A lashing eye is welded outside the sloping bow plate of a robot's hull. The plate is only 2.5 mm thick and needs backing inside, in the plane of the eye. Take the datum where the motor bed's top meets the plate's inner face. From there the plate leans forward at 35.3 degrees from vertical, turns vertical 169 mm up with a 4 mm inner bend radius, and ends under the deck's rim at 188 mm. The eye is 8 mm thick, its foot is 90 mm long, and its middle is 98 mm above the bed. On the trailer, two eyes may have to hold 360 kg at 1 g: 1.8 kN each, square to the plate. The hull is painted after welding. Make 100 a year.

The pull wants to bend the thin plate outward, so I stand a steel strip on edge behind it, from the bed up to the rim. Seen as a beam about 226 mm long with the eye 120 mm from its foot, it carries 1.8 kN × 120 × 106 / 226 = 101 N m.

At 4 mm thick and 30 mm deep, measured square to the plate, the rib alone has 600 mm³ of section modulus and sees 169 MPa. That is below the 235 MPa yield of S235, and the bow plate welded to it helps.

Laser cutting gives the slope, the knee and the 4 mm corner in one flat piece, so it fits the folded plate without grinding. Under the rim its depth falls to 23 mm, where the bending is small.

The model, in build123d:

```python
"""Bow rib. Stands behind a bow eye, from the motors' bed to the rim.

x and z are the robot's, with the bow toward -x and z up: the datum, where the bed's top meets the plate's inner face, lies at x = -517.9, z = 302. y = 0 is the middle of the rib's thickness.
"""

import math
from build123d import *

SKIN = 2.5
SKIN_BEND = 4
BELLY_Z, WALL_TOP = 120, 490
BOW_TOP, BOW_FOOT = (-640, 470), (-392, BELLY_Z)
BOW_RAKE = math.atan2(BOW_FOOT[0] - BOW_TOP[0], BOW_TOP[1] - BOW_FOOT[1])
STERN_HEEL, STERN_FOOT, STERN_TOP = (480, BELLY_Z), (592, 212), (692, 466)
HULL_LINE = [(BOW_TOP[0], WALL_TOP), BOW_TOP, BOW_FOOT, STERN_HEEL, STERN_FOOT, STERN_TOP, (STERN_TOP[0], WALL_TOP)]
BED_TOP = 302
BOW_RIB_W = 30
BOW_RIB_T = 4


def outline(*corners):
    """A face through corners (x, y), or (x, y, radius) where the corner is round."""
    spots, marks = [Vector(c[0], c[1]) for c in corners], []
    for k, (spot, corner) in enumerate(zip(spots, corners)):
        back, on = (spots[k - 1] - spot).normalized(), (spots[(k + 1) % len(spots)] - spot).normalized()
        r, half = (corner[2] if len(corner) > 2 else 0), math.radians(back.get_angle(on)) / 2
        marks.append((spot + back * r / math.tan(half), spot + (back + on).normalized() * r * (1 / math.sin(half) - 1), spot + on * r / math.tan(half)) if r else (spot, None, spot))
    edges = []
    for (start, middle, end), following in zip(marks, marks[1:] + marks[:1]):
        if middle is not None:
            edges.append(Edge.make_three_point_arc(start, middle, end))
        if (following[0] - end).length > 1e-6:
            edges.append(Edge.make_line(end, following[0]))
    return Face(Wire(edges))


def sheet_faces(points, t, r):
    """Both faces of a folded sheet as rounded corners: the one through points, and the other, t to its left. r is the inner bend radius."""
    spots = [Vector(*p) for p in points]
    ways = [(b - a).normalized() for a, b in zip(spots, spots[1:])]
    near, far = [], []
    for spot, before, after in zip(spots, ways[:1] + ways, ways + ways[-1:]):
        turn = before.cross(after).Z
        left = Vector(-before.Y - after.Y, before.X + after.X) * (t / (1 + before.dot(after)))
        radii = (0, 0) if abs(turn) < 1e-9 else (r + t, r) if turn > 0 else (r, r + t)
        near.append((spot.X, spot.Y, radii[0]))
        far.append((spot.X + left.X, spot.Y + left.Y, radii[1]))
    return near, far


def bow_x(z, inward=0):
    return BOW_FOOT[0] - (z - BOW_FOOT[1]) * math.tan(BOW_RAKE) + inward / math.cos(BOW_RAKE)


low, knee, top = bow_x(BED_TOP, SKIN), sheet_faces(HULL_LINE, SKIN, SKIN_BEND)[1][1], BOW_TOP[0] + SKIN
wide = BOW_RIB_W / math.cos(BOW_RAKE)
with BuildPart() as rib:
    with BuildSketch(Plane.XZ):
        add(outline((low, BED_TOP), (low + wide, BED_TOP), (bow_x(WALL_TOP, SKIN) + wide, WALL_TOP), (top, WALL_TOP), knee))
    extrude(amount=BOW_RIB_T / 2, both=True)

result = rib.part
```
